Please design the holder that keeps two lead-acid batteries in place on the deck of a delivery robot. One per robot, 100 a year.

Each battery is 181 x 77 x 167 mm high and weighs 6 kg. They stand side by side, long sides together, at 79 mm pitch, and may be 2 mm oversize. A 4 mm rubber mat goes under them, and two straps round batteries and deck hold them down.

Take the centre of the pair on the deck as datum, x along the batteries, y to the rear. The deck has M4 threads at x ±75, y ±55. Three screw heads, 10.5 mm across and 3.3 mm high, stand on it at (0, -48) and (±28, 60). Other parts begin at x ±119 and at y -88. The straps, 25 mm wide and 1.5 mm thick, run at x ±54, outside the holder: in front through slots in the deck from y -80 to -86, behind round the deck's edge at y 82.

The robot may be laid on its side in a van, which puts 118 N on one wall. A battery may leak a little acid.

Straps already hold the batteries down, so this part only has to stop them sliding. A shallow tray is enough: 2 mm mild steel, laser-cut, with four walls folded up and the short ends folded first. Powder coating protects it from acid.

Inside it measures 186 x 160 mm, which takes two oversize blocks (183 x 158 mm). The walls are 50 mm high and hold the lowest 44 mm of the batteries above the mat. They stop short of the corners, so the folds do not collide and a leak can run out.

If the full 118 N pressed on the rim of a short wall, the fold would see 118 x 46 / 104 mm³, or 52 MPa.

Four 4.5 mm holes match the deck's threads. Three 13 mm holes let the floor lie flat round the screw heads, and holes in the mat take what stands above it.

CAD program (build123d, mm):

```python
"""Battery box, drawn where it stands in the robot: the brief's datum is at (0, 148, 173) here, and the axes run the same way."""

from itertools import pairwise
from build123d import *

HEAVY_T = 5
DECK_Z = 168
DECK_TOP = DECK_Z + HEAVY_T
NOSE_PILLAR_AT = (166, -108)
SPINE_PILLAR_Y = 100
TAIL_PILLAR_AT = (28, 208)
BATTERY_Y = 148
BOX_T = 2
BOX_SIZE = (190, 164)
BOX_H = 50
BOX_SCREWS = (150, 110)
HEAD_ROOM = 13
CLEAR = {3: 3.4, 3.5: 4, 4: 4.5, 5: 5.5, 6: 6.6}  # clearance holes
SIDES = (1, -1)


def grid(pitch, x=0, y=0):
    return [(x + i * pitch[0] / 2, y + j * pitch[1] / 2) for i in SIDES for j in SIDES]


def pair(x, y):
    return [(x, y), (-x, y)]


PILLAR_XY = [*pair(*NOSE_PILLAR_AT), (0, SPINE_PILLAR_Y), *pair(*TAIL_PILLAR_AT)]
BOX_XY = grid(BOX_SCREWS, y=BATTERY_Y)


def bore(places, d, depth=24):
    """Holes square through a shell, at places on its face."""
    with Locations(*places):
        Cylinder(d / 2, depth, mode=Mode.SUBTRACT)


def strip(plane, t, *corners):
    """The section of a sheet folded square at corners, which lie on its middle line; the inside radius is one thickness."""
    points = [Vector(c) for c in corners]
    ways = [(b - a).normalized() for a, b in pairwise(points)]
    lefts = [Vector(-w.Y, w.X) for w in ways]
    shifts = [lefts[0], *(a + b for a, b in pairwise(lefts)), lefts[-1]]
    faces = {s: [p + shift * (s * t / 2) for p, shift in zip(points, shifts)] for s in SIDES}
    with BuildSketch(plane) as section:
        with BuildLine():
            Polyline(*faces[1], *faces[-1][::-1], close=True)
        make_face()
        for s in SIDES:
            for corner, (a, b) in zip(faces[s][1:], pairwise(ways)):
                fillet(section.vertices().sort_by_distance(corner)[0], t if s * a.cross(b).Z > 0 else 2 * t)
    return section.sketch


def pan(width, depth, height, t, y, z):
    """A floor with four walls folded up; outside sizes."""
    with BuildPart() as folded:
        for plane, span, length in ((Plane.XZ, width, depth), (Plane.YZ, depth, width)):
            wall = (span - t) / 2
            section = strip(Plane((0, y, z), plane.x_dir, plane.z_dir), t, (-wall, height), (-wall, t / 2), (wall, t / 2), (wall, height))
            extrude(section, length / 2 - 2 * t, both=True)
    return folded.part


def upright(points, z):
    return [Pos(x, y, z) for x, y in points]


with BuildPart() as box:
    add(pan(*BOX_SIZE, BOX_H, BOX_T, BATTERY_Y, DECK_TOP))
    bore(upright(BOX_XY, DECK_TOP), CLEAR[4])
    bore(upright(PILLAR_XY, DECK_TOP), HEAD_ROOM)  # room for the three screw heads on the deck; the first two places lie off the box

result = box.part
```
